This ring holds four bare copper bars behind the winding of a 400 V servo motor and keeps them apart. Datum: the motor's axis, and the plane of the twelve coil formers' outer cheeks. Their inner cheeks, at radius 20.25 to 21.2 mm, end 1.7 mm lower. At 15° and every 30° on, a post 3 mm wide and 1.5 mm high stands at radius 31.3 to 32.2 mm, and a wire rises beside it.

The bars are 0.5 mm thick and 1.5 mm high, on edge. Seen from above, with the winding beneath, the angles run clockwise:
- radius 21.95 mm, from 97° to 369°
- radius 24.3 mm, from 38° to 357°
- radius 26.65 mm, from 158° to 347°
- radius 29 mm, from 15° to 324°

The first three end in legs parallel to the 0° line, offset 5, 0 and -5 mm, out to 30.1 mm. Creepage must be about 6 mm between bars, and 4 mm from the forks that rise out of them to take the coil ends. A cover's roof needs support 7.6 mm above the datum. The cover's skirts leave radius 20.45 to 32.9 mm free at the roof, and slightly more below. Parts nearby reach 143 °C. 30,000 a year.

The bars lie only 2.35 mm apart from centre to centre, so the creepage has to come from height. Each lies in a groove 3.8 mm deep, and the path climbs 2.3 mm from the bar's edge, crosses about 1.6 mm of wall and drops 2.3 mm again: about 6 mm. A fork stands above the wall, so from there the wall's top and one drop remain, about 4 mm. The grooves are 0.7 mm wide and closed at their ends, so they also hold the bars in place.

PPS-GF40 stands the heat beside the winding, and injection moulding forms all the grooves at once. The grooves and their walls have 0.6° of draft, so a plain two-part mould is enough.

The floor is 1.2 mm thick. A foot 1.7 mm high at the inner edge rests on the lower cheeks. Twelve notches, 3.3 mm wide and open outward from radius 30.5 mm, take the posts, which set the ring's angle, and let the wires up. Six pillars between the notches carry the cover's roof.

The model, in FreeCAD:

```python
"""Bar carrier. Z = 0 is the plane of the outer cheeks, and up, away from the winding, is -Z; X is the 0° line."""

import FreeCAD as App
import Part
from FreeCAD import Vector
from math import asin, atan2, cos, degrees, hypot, radians, sin, tan

TEETH = 12
BOBBIN_HEAD = 6.5
BOBBIN_HEAD_IN = 4.8
WIRE_POST_W = 3
BAR_W, BAR_T, BAR_PLAY, BAR_OVER, BAR_BEND, BAR_STRAIGHT = 1.5, 0.5, 0.2, 1.2, 0.5, 0.6
BAR_R = {"U": 21.95, "V": 24.3, "W": 26.65, "star": 29}
FORK_W = 2.4
FORK_TURN = -1.5
STAR_FORK_TURN = 4.5
TAB_X = 28.7
TAB_W = 2.8
TAB_PITCH = 5
CARRIER_IN, CARRIER_OUT, CARRIER_FLOOR, CARRIER_WALL, BAR_SUNK = 20.5, 32.6, 1.2, 1.05, 2.3  # the walls give 6 of creepage from bar to bar and 4 from a fork
NOTCH_R, PILLAR_R, PILLAR_T, PILLAR_W = 30.5, 31.9, 1.2, 6  # notches for the wire posts; pillars under the cover
ROOF_H = 7.6

ORIGIN, Z_DIR = Vector(0, 0, 0), Vector(0, 0, 1)


def polar(r, angle):
    return r * cos(radians(angle)), r * sin(radians(angle))


def section(points):
    """Half section (r, z) of a round feature."""
    corners = [Vector(r, 0, z) for r, z in points]
    return Part.Face(Part.makePolygon(corners + corners[:1]))


def turned(point, angle):
    c, s = polar(1, angle)
    return point[0] * c - point[1] * s, point[0] * s + point[1] * c


SLOT_ANGLE = 180 / TEETH
TOOTH_ANGLES = [SLOT_ANGLE * (2 * k + 1) for k in range(TEETH)]
COIL_BAR = ["star", "V", "star", "U", "star", "W"] * 2
FORK_ANGLES = [a + (STAR_FORK_TURN if bar == "star" else FORK_TURN) for a, bar in zip(TOOTH_ANGLES, COIL_BAR)]
FORKS = {bar: [a for a, b in zip(FORK_ANGLES, COIL_BAR) if b == bar] for bar in BAR_R}
TAB_Y = {"U": TAB_PITCH, "V": 0, "W": -TAB_PITCH}
LEG_END, LEG_BEND = TAB_X + TAB_W / 2, BAR_BEND + BAR_T / 2


def bar_span(bar):
    """First and last angle of a bar's arc. A phase bar runs on to the plug, where a leg turns outward."""
    r = BAR_R[bar]
    over = degrees((FORK_W / 2 + BAR_OVER) / r)
    if bar == "star":
        return FORKS[bar][0] - over, FORKS[bar][-1] + over
    return FORKS[bar][0] - over, 360 + degrees(asin((TAB_Y[bar] - LEG_BEND) / hypot(r + LEG_BEND, BAR_STRAIGHT)) - atan2(BAR_STRAIGHT, r + LEG_BEND))


def leg_centre(bar):
    """The centre of the bend between a phase bar's arc and its leg."""
    return turned((BAR_R[bar] + LEG_BEND, BAR_STRAIGHT), bar_span(bar)[1])


def beyond(point, angle, lean):
    """A block that trims a bed to its drafted end; at angle 0 the bed ends toward +Y."""
    block = Part.makeBox(6, 2, 8, Vector(-3, 0, -6))
    turn = App.Rotation(Z_DIR, angle) * App.Rotation(Vector(1, 0, 0), lean)
    block.Placement = App.Placement(Vector(point[0], point[1], 0), turn)
    return block


def bar_bed(bar, wall, lean):
    """A bar's groove with that much wall round it, drafted."""
    r, (first, last) = BAR_R[bar], bar_span(bar)
    half = (BAR_T + BAR_PLAY) / 2 + wall
    over = BAR_PLAY + wall
    more = degrees(over / r)
    height = BAR_W + BAR_SUNK
    grow = height * tan(radians(lean))

    def flanks(low, high, low_grow=grow, high_grow=grow):
        return section([(low, 0), (high, 0), (high + high_grow, -height), (low - low_grow, -height)])

    def arc(profile, end):
        start = first - more - 1
        band = profile.rotated(ORIGIN, Z_DIR, start).revolve(ORIGIN, Z_DIR, end - start)
        return band.cut(beyond(polar(r, first - more), first - more + 180, lean))

    if bar == "star":
        band = arc(flanks(r - half, r + half), last + more + 1)
        return band.cut(beyond(polar(r, last + more), last + more, lean))

    if bar == "V" and wall:
        # the outer flank of this wall runs into the leg while still on the arc
        pieces = [
            arc(flanks(r - half, r, high_grow=0), last),
            arc(flanks(r, r + half, low_grow=0), last + degrees((BAR_STRAIGHT + 0.1) / r)),
        ]
        straight = flanks(r - half, r + LEG_BEND / 2, high_grow=0)
    else:
        pieces = [arc(flanks(r - half, r + half), last)]
        straight = flanks(r - half, r + half)
    pieces.append(straight.extrude(Vector(0, BAR_STRAIGHT, 0)).rotated(ORIGIN, Z_DIR, last))

    x, y = leg_centre(bar)
    if half < LEG_BEND:
        bend = flanks(LEG_BEND - half, LEG_BEND + half)
    else:
        bend = flanks(0, LEG_BEND + half, low_grow=0)
    bend = bend.rotated(ORIGIN, Z_DIR, 90).revolve(ORIGIN, Z_DIR, last - 270)
    pieces.append(bend.translated(Vector(x, y, 0)))

    leg = flanks(-half, half).rotated(ORIGIN, Z_DIR, 90).translated(Vector(x, TAB_Y[bar], 0))
    leg = leg.extrude(Vector(LEG_END + over - x + 1, 0, 0))
    pieces.append(leg.cut(beyond((LEG_END + over, TAB_Y[bar]), -90, lean)))
    return pieces[0].multiFuse(pieces[1:]).removeSplitter()


def pillar_outline(inset, z):
    x, y = PILLAR_T / 2 - inset, PILLAR_W / 2 - inset
    corners = [(-x, -y), (x, -y), (x, y), (-x, y), (-x, -y)]
    return Part.makePolygon([Vector(PILLAR_R + a, b, z) for a, b in corners])


def make_bar_carrier():
    """A walled groove for each bar, which ends where the bar does; a foot on the bobbins' inner cheeks; open notches for the wire posts and the coil ends; pillars for the cover."""
    base = Vector(0, 0, -CARRIER_FLOOR)
    carrier = Part.makeCylinder(CARRIER_OUT, CARRIER_FLOOR, base)
    carrier = carrier.cut(Part.makeCylinder(CARRIER_IN, CARRIER_FLOOR + 2, base - Z_DIR))
    notch_w = WIRE_POST_W + 0.3
    notch = Part.makeBox(4, notch_w, CARRIER_FLOOR + 2, Vector(NOTCH_R, -notch_w / 2, -CARRIER_FLOOR - 1))
    upright = [e for e in notch.Edges if abs(e.Vertexes[0].Z - e.Vertexes[1].Z) > 1]
    notch = notch.makeFillet(0.6, upright)
    carrier = carrier.cut([notch.rotated(ORIGIN, Z_DIR, a) for a in TOOTH_ANGLES])

    foot = BOBBIN_HEAD - BOBBIN_HEAD_IN
    ring = section([(CARRIER_IN, 0), (CARRIER_IN + CARRIER_WALL + 0.1, 0), (CARRIER_IN + CARRIER_WALL, foot), (CARRIER_IN, foot)])
    carrier = carrier.fuse(ring.revolve(ORIGIN, Z_DIR, 360)).removeSplitter()

    walls = [bar_bed(bar, CARRIER_WALL, -0.6).translated(base) for bar in BAR_R]
    grooves = [bar_bed(bar, 0, 0.6).translated(base) for bar in BAR_R]
    carrier = carrier.multiFuse(walls).removeSplitter()
    carrier = carrier.cut(grooves)

    inset = (ROOF_H - CARRIER_FLOOR) * tan(radians(1))
    pillar = Part.makeLoft([pillar_outline(0, -CARRIER_FLOOR), pillar_outline(inset, -ROOF_H)], True, True)
    pillars = [pillar.rotated(ORIGIN, Z_DIR, 2 * SLOT_ANGLE + 60 * k) for k in range(6)]
    return carrier.multiFuse(pillars).removeSplitter()


result = make_bar_carrier()
Part.show(result)
```
